In the middle of a robot's turning deck stands a nest for microplates that does not turn. This post carries it up from the fixed base, through the hollow bearing. Heights are from the bench.

- Base: face at 9 mm. An M4 screw from below reaches 8 mm past it. Two 3 mm dowels stand 7 mm either side of the axis, along x.
- Nest: rests at 39 mm on a round foot, 19.6 mm in diameter. An M4 screw from above reaches 9 mm below that. Two 3 mm dowels stand 7 mm either side, along y.
- Base and nest have 3.02 mm holes that slip over the dowels.
- A slip ring's sleeve, 20.1 mm bore, is bonded round the post from 9 mm upward.
- A plate's corner, 76.9 mm from the axis, must stay within 0.5 mm.
- Load: a stalled lift pressing the gripper down on the nest's rim, 247 N, 74 mm off the axis.
- Quantity: 200 a year.

Slip ring and nest leave room for a plain round post, 20 mm in diameter and 30 mm long, turned from 6061-T6 bar.

Each end has a central M4 thread and two reamed 2.98 mm holes, in which the dowels are a press fit. They stay in the post when the nest is lifted off. The screws hold, and the dowels set the angle. In a 3.02 mm hole a dowel can shift 0.01 mm to either side, which grows to 0.01 × 76.9 / 7 = 0.11 mm at the plate's corner. Two such joints give 0.22 mm, inside the 0.5 mm.

With 247 N on the rim the nest tries to tip over the edge of its foot, 9.8 mm from the axis. The screw then takes 247 × (74 − 9.8) / 9.8 = 1,618 N, or 1,618 / 8.8 = 184 MPa in an M4, which a stainless screw bears. Both threads are blind, with about 5 mm of solid metal between them.

The model, in build123d:

```python
"""Nest post. Z = 0 is its foot, 9 mm above the bench."""

from collections import namedtuple
from math import cos, degrees, radians, sin
from build123d import *

BASE_TURN = -40
SEAT_Z = 17.5
DUCT_Z = 9
GEAR_Z = 20
MODULE, GEAR_TEETH, PINION_TEETH = 1.5, 168, 18
LASH = degrees(0.1 / (PINION_TEETH / 2))
DECK_Z = 30.5
PLINTH = 44
NEST_FLOOR = 50
POST_TOP = 39
GROOVE_TURN = 124
SPINE_BACK = 150
SPINE_TOP = 772
SPINE_X = 40
BAY_BACK = 126
STRIP_X = 41.5
BAND_Z = 776
STRIP_L = BAND_Z - PLINTH - 0.5
STRIP_Z = PLINTH + STRIP_L / 2
LIGHT_Z = BAND_Z + 1
RAIL_Y = 101.5
RAIL_Z = 77
BLOCK_Y = 77.5
RAISED = 342.5
BLOCK_Z = RAIL_Z + RAISED
BELT_Y = 106
DRIVE_Z = 65
IDLER_Z = 752
CLAMP_Y = BLOCK_Y + 2
STOP_Y = 88
STOP_Z = RAIL_Z - 8
CHAIN_X = -24.5
CHAIN_R = 18
CHAIN_H = 10
CHAIN_PITCH = 16
CHAIN_Y, CHAIN_Z = BAY_BACK - 2 * CHAIN_R - CHAIN_H, BLOCK_Z - CHAIN_PITCH
LINK, ELBOW_TURN, WRIST_TURN, ARM_Z, FORE_Z = 217, 25, -46, 458, 400
ROOT = 286
ARM_H = 28
ARM_FLOOR = 5
ARM_LID = 2
FORE_H = 27
FORE_FLOOR = 3
LEDGE = 10
PILLAR = 15
ELBOW_CENTRES = 266.4
WRIST_CENTRES = 160.1
WRIST_MOTOR_Y = WRIST_CENTRES - LINK
FORK_HOLES = (34, 41)
GRIP_DROP, GRIP_SEAM, CHASSIS_Z, CHASSIS_TOP, PLATE_Z, PLATE_TOP = 61, 32, 16, 19, 44, 48
KNOBS = [(-31, -42), (31, -42)]
KNOB_H = 2.6
LOBE_TOP = 50
PIVOT_Y = 31
PIVOT_Z = PLATE_Z + 1.5
KNOB_RISE = (0.3, 0)
RACK_Y = -63
RACK_Z = 3
RACK_H = 5
RACK_END = 52.5
SLIDE_Y = 14.5
SLIDE_X = -4.5
FINGER_T = 5
SPRING_X = (-36.5, 23.5)
SPRING_Y = 29.5
POST_T = 6
ROD_L = 2 * (POST_T - SPRING_X[0])
UP, DOWN, AHEAD, BEHIND, LEFT, RIGHT = Rot(0, 0, 0), Rot(180, 0, 0), Rot(90, 0, 0), Rot(-90, 0, 0), Rot(0, -90, 0), Rot(0, 90, 0)
BASE, TOWER, LIFT = Rot(Z=BASE_TURN), Pos(0, 0, 0), Pos(0, 0, BLOCK_Z)
ARM, FORE = Pos(0, -LINK, ARM_Z), Pos(0, -LINK, FORE_Z) * Rot(Z=ELBOW_TURN)
NOSE = FORE * Pos(0, -LINK)
WRIST = NOSE * Rot(Z=WRIST_TURN)
GRIP = WRIST * Pos(Z=-GRIP_DROP)
JAWS = [GRIP * Pos(0, RACK_Y) * Rot(Z=turn) for turn in (0, 180)]
MESH = BASE_TURN + 73 * 360 / GEAR_TEETH
BASE_DRIVE = Rot(Z=MESH) * Pos(MODULE * (GEAR_TEETH + PINION_TEETH) / 2, 0, PLINTH) * Rot(Z=-MESH) * DOWN
BASE_ROTOR = BASE_DRIVE * Rot(Z=-MESH - 180 / PINION_TEETH - LASH / 2)
LIFT_DRIVE = Pos(SPINE_X, BELT_Y, DRIVE_Z) * LEFT
ELBOW_DRIVE = ARM * Pos(0, ELBOW_CENTRES)
GRIP_DRIVE = JAWS[0] * Pos(Z=CHASSIS_TOP) * DOWN
CONTROLLER = Plane((-SPINE_X - 6, 120, 320), x_dir=(0, -1, 0), z_dir=(-1, 0, 0)).location
CHAIN_FIXED = Pos(CHAIN_X, BAY_BACK, CHAIN_Z) * AHEAD


def polar(r, angle):
    return r * cos(radians(angle)), r * sin(radians(angle))


def grid(way, xs, ys, zs):
    return [Pos(x, y, z) * way for x in xs for y in ys for z in zs]


def circle(way, d, count, z, start=0, y=0):
    return [Pos(0, y) * Pos(*polar(d / 2, start + 360 * k / count), z) * way for k in range(count)]


CLIPS = [*grid(LEFT * Rot(Z=90), [-SPINE_X], [92], (90, 160)), Pos(-SPINE_X, 120, 180) * LEFT * Rot(Z=90), *grid(RIGHT * Rot(Z=90), [SPINE_X], [120], (270, 390))]
LIGHT_CLIPS = grid(LEFT * Rot(Z=90), [-SPINE_X], [95], (480, 600, 720))
SIDE_CLIP, LID_CLIPS = Pos(32, 247.5, 12) * RIGHT * Rot(Z=90), grid(UP, [0], (170, 76), [ARM_H + ARM_LID])
Screw = namedtuple("Screw", "kind d length frame places")
CAP, BUTTON, SUNK, GRUB = "ISO4762", "ISO7380", "ISO10642", "ISO4026"
PITCH = {2: 0.4, 2.5: 0.45, 3: 0.5, 4: 0.7, 5: 0.8, 6: 1}
FLANGE = grid(DOWN, (-16.5, 16.5), (-16.5, 16.5), [-5])
CONTROLLER_HOLES = grid(UP, (-22, 22), (-65, 65), [1.6])
SCREWS = {
    "Bearing screw": Screw(CAP, 5, 20, BASE, circle(UP, 105, 8, SEAT_Z + 9.6, 22.5)),
    "Gear screw": Screw(CAP, 4, 12, BASE, circle(UP, 231, 6, GEAR_Z + 3.6, 15)),
    "Post screw": Screw(CAP, 4, 12, BASE, [Pos(Z=5) * DOWN]),
    "Nest screw": Screw(SUNK, 4, 20, BASE, [Pos(Z=NEST_FLOOR)]),
    "Deck screw": Screw(CAP, 5, 20, TOWER, circle(UP, 65, 8, PLINTH - 5.5, GROOVE_TURN + 22.5)),
    "Spine screw": Screw(CAP, 5, 20, TOWER, grid(DOWN, (-34, 0, 34), [145], [DECK_Z + 5.5]) + [Pos(0, 107.5, DECK_Z + 5.5) * DOWN]),
    "Stop screw": Screw(CAP, 4, 16, TOWER, [Pos(3, STOP_Y, DECK_Z + 5.5) * DOWN]),
    "Bumper screw": Screw(CAP, 6, 16, TOWER, [Pos(-9, STOP_Y, STOP_Z) * LEFT]),
    "Rail screw": Screw(CAP, 3, 14, TOWER, grid(AHEAD, [0], [RAIL_Y - 8], range(RAIL_Z + 17, SPINE_TOP, 60))),
    "Base servo screw": Screw(CAP, 3, 12, TOWER, [BASE_DRIVE * p for p in FLANGE]),
    "Lift servo screw": Screw(CAP, 3, 10, TOWER, [LIFT_DRIVE * p for p in FLANGE]),
    "Idler screw": Screw(CAP, 5, 12, TOWER, [Pos(SPINE_X + 1, BELT_Y, IDLER_Z) * RIGHT]),
    "Controller screw": Screw(CAP, 3, 12, TOWER, [CONTROLLER * p for p in CONTROLLER_HOLES]),
    "Tower clip screw": Screw(BUTTON, 3, 6, TOWER, [p * Pos(Z=1.5) for p in CLIPS + LIGHT_CLIPS]),
    "Head screw": Screw(BUTTON, 4, 12, TOWER, grid(UP, (-34, 0, 34), [145], [BAND_Z]) + [Pos(0, 107.5, BAND_Z)]),
    "Strip screw": Screw(BUTTON, 2.5, 6, TOWER, [Pos(Z=STRIP_Z) * Rot(Y=a) * p for a in (0, 180) for p in grid(RIGHT, [STRIP_X], [82.7], range(-310, 300, 200))]),
    "Chain screw": Screw(SUNK, 3, 8, TOWER, [CHAIN_FIXED * p for p in grid(UP, [0], (9.5, 18.5), [2.5])]),
    "Light screw": Screw(CAP, 3, 6, TOWER, grid(UP, (-55, 28), [108], [LIGHT_Z + 1.6])),
    "Cover screw": Screw(BUTTON, 4, 12, TOWER, grid(BEHIND, (-14, 14), [SPINE_BACK + 3.8], range(95, SPINE_TOP, 210))),
    "Cap screw": Screw(CAP, 3, 10, TOWER, grid(DOWN, (-50, 45), [132], [SPINE_TOP])),
    "Block screw": Screw(CAP, 4, 8, LIFT, grid(AHEAD, (-13, 13), [BLOCK_Y - 3.5], (15.5, 41.5))),
    "Clamp screw": Screw(CAP, 3, 20, LIFT, grid(AHEAD, [30.5], [CLAMP_Y], (9.5, 18.5))),
    "Carriage chain screw": Screw(CAP, 3, 8, LIFT, grid(AHEAD, [CHAIN_X + 3.5], [CHAIN_Y - 8], (9.5, 18.5))),
    "Arm screw": Screw(CAP, 4, 12, ARM, grid(AHEAD, (-19, 19), [ROOT - 5], (9.5, 19))),
    "Elbow collar screw": Screw(BUTTON, 4, 12, ARM, circle(UP, 48, 4, ARM_FLOOR, 45)),
    "Elbow servo screw": Screw(CAP, 3, 10, ARM, circle(UP, 28, 4, ARM_FLOOR, 45, ELBOW_CENTRES)),
    "Elbow fork screw": Screw(BUTTON, 3, 6, ARM, grid(UP, [0], FORK_HOLES, [ARM_H + 1.5])),
    "Arm lid screw": Screw(BUTTON, 3, 8, ARM, grid(UP, (-29, 29), range(52, ROOT, 45), [ARM_H + ARM_LID]) + [p * Pos(Z=1.5) for p in LID_CLIPS]),
    "Arm clip screw": Screw(BUTTON, 3, 6, ARM, [SIDE_CLIP * Pos(Z=1.5)]),
    "Arm cover screw": Screw(CAP, 3, 14, ARM, grid(DOWN, (-20, 20), [225], [-3]) + [Pos(0, 100, -3) * DOWN]),
    "Elbow shaft screw": Screw(CAP, 4, 20, FORE, circle(DOWN, 38, 4, FORE_H - 15.5, 45)),
    "Wrist collar screw": Screw(SUNK, 3, 8, FORE, circle(UP, 33.5, 4, FORE_FLOOR, 45, -LINK)),
    "Wrist servo screw": Screw(CAP, 3, 8, FORE, grid(DOWN, (-19.5, 19.5), [WRIST_MOTOR_Y], [LEDGE - 4])),
    "Wrist fork screw": Screw(BUTTON, 3, 6, FORE, [Pos(0, FORK_HOLES[1] - LINK, PILLAR + 1.5)]),
    "Forearm lid screw": Screw(SUNK, 3, 16, FORE, [Pos(0, FORK_HOLES[0] - LINK, PILLAR + 10.5)]),
    "Forearm board screw": Screw(BUTTON, 3, 6, FORE, grid(UP, [0], (-88, -160), [PILLAR + 1.6])),
    "Forearm cover screw": Screw(CAP, 3, 20, FORE, grid(DOWN, (-20, 20), [-110], [LEDGE - 5])),
    "Wrist plate screw": Screw(SUNK, 3, 8, GRIP, circle(UP, 28, 4, PLATE_TOP, 45)),
    "Pivot screw": Screw(BUTTON, 4, 12, GRIP, [Pos(0, PIVOT_Y, PIVOT_Z + 2.5)]),
    "Pivot post screw": Screw(BUTTON, 4, 8, GRIP, [Pos(0, PIVOT_Y, CHASSIS_Z) * DOWN]),
    "Knob screw": Screw(SUNK, 2.5, 8, GRIP, [Pos(*p, LOBE_TOP + KNOB_H + rise) for p, rise in zip(KNOBS, KNOB_RISE)]),
    "Actuator screw": Screw(CAP, 2, 5, GRIP, [Pos(x, y + dy, CHASSIS_TOP + 2.5) for x, y in KNOBS for dy in (-10.5, 10.5)]),
    "Grip motor screw": Screw(CAP, 2, 5, GRIP, grid(UP, [0], (RACK_Y - 9, RACK_Y + 9), [CHASSIS_TOP + 2])),
    "Camera screw": Screw(CAP, 2, 5, GRIP, grid(UP, (-16, 16), [-83], [CHASSIS_TOP + 2])),
    "Gripper board screw": Screw(CAP, 3, 8, GRIP, [Pos(0, 19, CHASSIS_TOP + 4.6)]),
    "Gripper lid screw": Screw(CAP, 2.5, 16, GRIP, grid(UP, (-17, 17), [-43], [GRIP_SEAM])),
    "Rod post screw": Screw(CAP, 2.5, 10, GRIP, grid(DOWN, ((POST_T - ROD_L) / 2, (ROD_L - POST_T) / 2), [RACK_Y + SPRING_Y - 8], [CHASSIS_Z - 7.5])),
    "Slide screw": Screw(CAP, 2, 5, GRIP, grid(DOWN, range(-30, 31, 15), (RACK_Y - SLIDE_Y, RACK_Y + SLIDE_Y), [CHASSIS_Z - 2.3])),
    "Rack screw": Screw(CAP, 2, 5, JAWS[0], [Rot(Z=a) * p for a in (0, 180) for p in grid(DOWN, (SLIDE_X - 6.5, SLIDE_X + 6.5), (-SLIDE_Y - 6, -SLIDE_Y + 6), [RACK_Z + 2.2])]),
    "Finger screw": Screw(CAP, 2.5, 10, JAWS[0], [Rot(Z=a) * p for a in (0, 180) for p in grid(RIGHT, [RACK_END + FINGER_T], (-7, 7), [RACK_Z + RACK_H / 2])]),
    "Shell screw": Screw(CAP, 3, 10, GRIP, grid(DOWN, (-31, 31), [-19], [CHASSIS_Z - 2.5]) + [Pos(10, 28, CHASSIS_Z - 2.5) * DOWN]),
    "Base pinion screw": Screw(GRUB, 4, 5, BASE_ROTOR, [Pos(8.5, 0, 9.5) * RIGHT]),
    "Lift pulley screw": Screw(GRUB, 4, 5, LIFT_DRIVE, [Pos(8.5, 0, 9) * RIGHT]),
    "Elbow pinion screw": Screw(GRUB, 3, 4, ELBOW_DRIVE, [Pos(6, 0, 6.4) * RIGHT]),
    "Grip pinion screw": Screw(GRUB, 2, 3, GRIP_DRIVE, [Pos(4, 0, 8) * RIGHT]),
}
FOOT_DOWELS = grid(DOWN, (-7, 7), [0], [DUCT_Z])
NEST_DOWELS = grid(UP, [0], (-7, 7), [POST_TOP])
CUT = Mode.SUBTRACT
ON = (Align.CENTER, Align.CENTER, Align.MIN)


def disc(d, z0, z1, mode=Mode.ADD, at=((0, 0),)):
    with Locations(*at), Locations((0, 0, z0)):
        Cylinder(d / 2, z1 - z0, align=ON, mode=mode)


def seats(name, frame=None):
    """Where these screws stand, seen from another frame than their own if one is given."""
    screw = SCREWS[name]
    return [frame.inverse() * screw.frame * p for p in screw.places] if frame else screw.places


def blind(d, depth, core, more, places):
    """A tapped or reamed hole over its deeper drilled core."""
    disc(d, -depth, 0, CUT, places)
    disc(core, -depth - more, 0, CUT, places)
    with Locations(*places), Locations(Pos(Z=-depth - more) * DOWN):
        Cone(core / 2, 0, 0.3 * core, align=ON, mode=CUT)


def tap(*names, frame=None, more=0):
    """Threads that go two pitches past the screw's tip, drilled two more."""
    for name in names:
        _, d, length, *_ = SCREWS[name]
        blind(d, length + more + 2 * PITCH[d], d - PITCH[d], 2 * PITCH[d], seats(name, frame))


def dowel_holes(tight=(), loose=()):
    if tight:
        blind(2.98, 4.5, 2.8, 0.6, tight)
    if loose:
        blind(3.02, 4.5, 2.9, 0.6, [p * DOWN for p in loose])


with BuildPart() as post:
    disc(20, 0, POST_TOP - DUCT_Z)
    tap("Nest screw", "Post screw", frame=BASE * Pos(Z=DUCT_Z))
    dowel_holes([Pos(Z=-DUCT_Z) * p for p in FOOT_DOWELS + NEST_DOWELS])

result = post.part
```
